Holds 10 L of dilute hydrogen peroxide on top of a fogging robot, and is lifted out to be filled.

- Datum: robot axis and tank underside; x right, y back, mm.
- A fog pipe, 75 across, passes up through the middle over the full height.
- A fixed cover leaves a 302 opening round the tank's foot. Its lid lies 249 up.
- Outlet valve M20 with a 30 flange, fitted from inside, at (78, 55) in the floor.
- Vented filler plug for a 62 hole, in the top.
- Two handles, 120 long, 15 thick and 46 high, join the top at y = ±108.
- Three 20 mm feet join the floor at (−108, 0), (54, −94) and (46, 98).
- A sensor sounds the depth through the floor at (0, −100).
- It stands on a flat plate, and is carried full.
- 300 a year.

A closed ring with a pipe's way through it would need a welded joint if it were formed in halves. Rotational moulding makes it in one piece, and suits 300 a year. HDPE withstands dilute peroxide, and handles and feet of the same plastic can be welded on.

The tank is 300 across and 190 high, with a 4 mm wall. The central way is 80 at its narrowest, 2.5 clear of the pipe all round. Inside, π × (145² − 45²) × 182, less the rounded corners, gives 10.8 L, so 10 L leaves some air. The mould parts at half height, and the walls draw in by 1.2° both ways from there. Corners of 10 and 12 mm let the powder build an even wall.

Filler and outlet lie on one line: through the 62 mm hole a hand tool reaches straight down to fit the valve. The floor is flat, so the sensor finds an even wall.

The part in FreeCAD (millimetres):

```python
"""Tank. A ring round the fog pipe that holds 10 L with room to spare.
Heights count from the floor under the robot, so the tank's underside lies at z = 532."""

import math
import FreeCAD as App
import Part
from FreeCAD import Vector

HOUSING_TOP = 532
VALVE_AT = (78, 55)
VALVE_THREAD = 20
TANK_R, TANK_H, TANK_BORE_R, TANK_T, TANK_DRAFT, FILLER_D = 150, 190, 40, 4, 1.2, 62
UP = Vector(0, 0, 1)


def outline(corners):
    """A closed face through corners (u, v), or (u, v, radius) where it is rounded."""
    points = [Vector(c[0], 0, c[1]) for c in corners]
    edges, starts, ends = [], [], []
    for i, (u, v, *radius) in enumerate(corners):
        point = points[i]
        if not radius:
            starts.append(point)
            ends.append(point)
            edges.append(None)
            continue
        r = radius[0]
        back = (points[i - 1] - point).normalize()
        ahead = (points[(i + 1) % len(points)] - point).normalize()
        half = back.getAngle(ahead) / 2
        start = point + back * (r / math.tan(half))
        end = point + ahead * (r / math.tan(half))
        middle = point + (back + ahead).normalize() * (r / math.sin(half) - r)
        starts.append(start)
        ends.append(end)
        edges.append(Part.Arc(start, middle, end).toShape())
    path = []
    for i, arc in enumerate(edges):
        if arc:
            path.append(arc)
        path.append(Part.LineSegment(ends[i], starts[(i + 1) % len(points)]).toShape())
    return Part.Face(Part.Wire(path))


def turned(corners):
    return outline(corners).revolve(Vector(0, 0, 0), UP, 360)


def tank_body(wall=0):
    lean, mid = TANK_H / 2 * math.tan(math.radians(TANK_DRAFT)), HOUSING_TOP + TANK_H / 2
    z0, z1, inner, outer = HOUSING_TOP + wall, HOUSING_TOP + TANK_H - wall, TANK_BORE_R + wall, TANK_R - wall
    return turned([(inner + lean, z0, 10 - wall), (outer - lean, z0, 12 - wall), (outer, mid), (outer - lean, z1, 12 - wall), (inner + lean, z1, 10 - wall), (inner, mid)])


tank = tank_body().cut(tank_body(TANK_T))
tank = tank.cut(Part.makeCylinder(FILLER_D / 2, TANK_T, Vector(*VALVE_AT, HOUSING_TOP + TANK_H - TANK_T)))
tank = tank.cut(Part.makeCylinder((VALVE_THREAD + 0.5) / 2, TANK_T, Vector(*VALVE_AT, HOUSING_TOP)))

result = tank
Part.show(result)
```
